Forty a year of a low guide wall, curved around a robot's turning axis. It stops a cable chain from sliding inward off a short raised tray when the arm pulls it round.

The tray's floor is a steel sheet from radius 359 to 510 mm, spanning 30° to 92°. The wall is welded on top of it. The chain's inner side runs at radius 380 mm, from 2 to 52 mm above the floor. A flat driver plate sweeps round with the arm, its underside 52 mm above the floor, and it passes over the wall.

The chain leans on the wall with a few tens of newtons, in a dry hall.

Height is the one tight size. The wall must catch the chain, yet stay under the driver plate that sweeps 52 mm above the floor. At 40 mm it overlaps 38 mm of the chain's 50 mm side and leaves 12 mm for the driver.

It stands on the floor's inner edge, from radius 359 to 362, which puts it 18 mm from the chain. In normal running the two do not touch, and the chain has room to wander.

It covers the whole 62° of the tray, about 390 mm of arc. A strip of 3 mm S235 is laser-cut and rolled to the radius. The curve makes it stiff against a push of this size, so it needs no flange or ribs.

The part in build123d (millimetres):

```python
"""Ring upper wall."""

import math
from types import SimpleNamespace as Sizes
from build123d import *

def polar(r, angle):
    return (r * math.cos(math.radians(angle)), r * math.sin(math.radians(angle)))


CENTRE = [(0, 0)]
RING = Sizes(r0=362, r1=530, t=3, wall=57, corner=16, lower=(69, 305), upper=(30, 92), upper_r1=510, upper_wall=40, air=(475, 76), tool=(420, 73))
FOOTED = (Align.CENTER, Align.CENTER, Align.MIN)
ADD = Mode.ADD
CUT = Mode.SUBTRACT


def point(axis, level, u=0.0, v=0.0):
    return Vector({"X": (level, u, v), "Y": (u, level, v), "Z": (u, v, level)}[axis])


def facing(axis, level, u=0.0, v=0.0, way=1, turn=0.0):
    """The place whose z points along the axis (or against it), and whose x is turned from u toward v."""
    return Plane(point(axis, level, u, v), x_dir=point(axis, 0, *polar(1, turn)), z_dir=point(axis, way)).location


def places(axis, level, spots, way=1, frame=Location()):
    return [frame * facing(axis, level, u, v, way) for u, v in spots]


def barrel(axis, d, a, b, at=CENTRE, mode=ADD):
    with Locations(*places(axis, min(a, b), at)):
        Cylinder(d / 2, abs(b - a), align=FOOTED, mode=mode)


def bore(axis, d, a, b, at=CENTRE):
    barrel(axis, d, a, b, at, CUT)


def sector(r0, r1, a0, a1):
    with BuildSketch() as sketch:
        with BuildLine():
            outer = CenterArc((0, 0), r1, a0, a1 - a0)
            inner = CenterArc((0, 0), r0, a0, a1 - a0)
            Line(outer @ 0, inner @ 0)
            Line(outer @ 1, inner @ 1)
        make_face()
    return sketch.sketch


def prism(axis, outline, a, b, mode=ADD, taper=0.0):
    """Extrudes an outline from level a to level b."""
    plane = {"X": Plane.YZ.offset(a), "Y": Plane.XZ.offset(-a), "Z": Plane.XY.offset(a)}[axis]
    extrude(outline.moved(plane.location), amount=abs(b - a), dir=point(axis, b - a), taper=taper, mode=mode)


def plate(axis, outline, a, b, holes=()):
    """A flat piece with through holes, given as (diameter, spots)."""
    with BuildPart() as part:
        prism(axis, outline, a, b)
        for d, spots in holes:
            bore(axis, d, a, b, spots)
    return part.part


RING_WALLS = {"outer": (RING.r1 - RING.t, RING.lower, RING.wall), "inner": (RING.r0 - RING.t, RING.lower, RING.wall), "upper": (RING.r0 - RING.t, RING.upper, RING.upper_wall)}
name = "upper"

r, angles, h = RING_WALLS[name]

result = plate("Z", sector(r, r + RING.t, *angles), 0, h)
```
